A service robot's wheel gearmotor has to hang under a flat aluminium plate and be shifted 4 mm each way to tension its toothed belt. Taking the motor's axis at its front face as datum, the plate's underside is 43.3 mm above, with four M6 threads 18 and 42 mm behind the face and 38 mm to each side. The motor is 56 mm in diameter, 190 mm long and 2.3 kg, with a 32 mm pilot and four M5 threads on a 44 mm circle at 45°. With its pretension the belt pulls sideways with up to about 470 N, 29 mm in front of the face, and the pulley's 32 mm hub starts 6 mm in front of it. A belt guard leaves a gap 113 mm wide, travel included. The place is indoors and dusty, and two are needed a year, one for each side of the robot.

The belt's pull twists whatever holds the motor, so I want a short, wide angle. It is 4 mm S235 sheet, laser-cut, bent once and zinc-plated, which needs no tool of its own.

The upright is 104 mm wide; with 8 mm of travel it takes 112 of the 113 mm. The pull acts 27 mm from its mid-plane, a twist of 470 × 27 = 12.7 N m. Across the pilot hole 71.6 mm of width is left, so the shear is 12,700 / (71.6 × 4² / 3) = 33 MPa, which is low for this steel. The 4 mm thickness also stays behind the pulley's hub at 6 mm.

The foot runs back over the motor, where its screws go up from below, beside the can. Its four holes are slots, 8 mm between end centres, along the belt's pull. The pilot hole is 32.4 mm. The piece is symmetrical, so one shape serves both sides.

The part in build123d (millimetres):

```python
"""Motor bracket."""

import math
from build123d import *

def sin(angle):
    return math.sin(math.radians(angle))


def cos(angle):
    return math.cos(math.radians(angle))


def polar(radius, angle):
    return radius * cos(angle), radius * sin(angle)


def grid(dx, dy, x=0, y=0):
    return [(x + i * dx / 2, y + j * dy / 2) for i in (1, -1) for j in (1, -1)]


def circle_of(d, count, start=0):
    return [polar(d / 2, start + k * 360 / count) for k in range(count)]


CLEAR = {3: 3.4, 4: 4.5, 5: 5.5, 6: 6.6, 8: 9, 10: 11}  # ISO 273 medium
WHEEL_D = 200
AXLE_Z = WHEEL_D / 2
PILLOW_H = 33.3
WHEEL_MOTOR_Z = 90
WHEEL_MOTOR_HOLES = circle_of(44, 4, 45)
MOTOR_BRACKET_T, MOTOR_BRACKET_W, MOTOR_FEET = 4, 104, grid(24, 76, -30, 0)
ROCKER_Z = AXLE_Z + PILLOW_H
ALONG_X = Rot(0, 90, 0)


def rod(d, z0, z1, mode=Mode.ADD):
    with Locations((0, 0, (z0 + z1) / 2)):
        Cylinder(d / 2, abs(z1 - z0), mode=mode)


def bore(d, z0, z1):
    rod(d, z0, z1, Mode.SUBTRACT)


def holes(spots, d, z0, z1):
    with Locations(*spots):
        bore(d, z0, z1)


def bent(line, t, radius=None):
    """The section of sheet t thick, bent along a centre line."""
    spots, radius = [Vector(p) for p in line], radius or t
    ways = [(b - a).normalized() for a, b in zip(spots, spots[1:])]
    pairs = list(zip(ways[:1] + ways, ways + ways[-1:]))
    mitres = [Vector(-a.Y - b.Y, a.X + b.X) * (t / 2 / (1 + a.dot(b))) for a, b in pairs]
    with BuildSketch(mode=Mode.PRIVATE) as section:
        Polygon(*[p - m for p, m in zip(spots, mitres)], *[p + m for p, m in zip(spots, mitres)][::-1], align=None)
        for spot, mitre, (a, b) in list(zip(spots, mitres, pairs))[1:-1]:
            inward = mitre * math.copysign(1, a.cross(b).Z)
            fillet(section.vertices().sort_by_distance(spot + inward)[0], radius)
            fillet(section.vertices().sort_by_distance(spot - inward)[0], radius + t)
    return section.sketch


def folded(line, t, width):
    """Sheet that is bent along a centre line in the xz plane."""
    with BuildPart() as sheet:
        with BuildSketch(Plane.XZ):
            add(bent(line, t))
        extrude(amount=width / 2, both=True)
    return sheet.part


def slots(spots, size, play, z0, z1):
    """Screw holes drawn out along y, for tensioning a belt."""
    with BuildSketch(Plane.XY.offset(z0), mode=Mode.PRIVATE) as outlines:
        with Locations(*spots):
            SlotCenterToCenter(play, CLEAR[size], rotation=90)
    extrude(outlines.sketch.moved(Pos(0, 0, z0 - outlines.sketch.center().Z)), z1 - z0, dir=(0, 0, 1), mode=Mode.SUBTRACT)


MOTOR_BRACKET = [(-54, ROCKER_Z - WHEEL_MOTOR_Z - MOTOR_BRACKET_T / 2), (MOTOR_BRACKET_T / 2, ROCKER_Z - WHEEL_MOTOR_Z - MOTOR_BRACKET_T / 2), (MOTOR_BRACKET_T / 2, -32)]

with BuildPart() as bracket:
    add(folded(MOTOR_BRACKET, MOTOR_BRACKET_T, MOTOR_BRACKET_W))
    slots(MOTOR_FEET, 6, 8, 0, ROCKER_Z)
    with Locations(ALONG_X):
        bore(32.4, 0, MOTOR_BRACKET_T)
        holes(WHEEL_MOTOR_HOLES, CLEAR[5], 0, MOTOR_BRACKET_T)

result = bracket.part
```
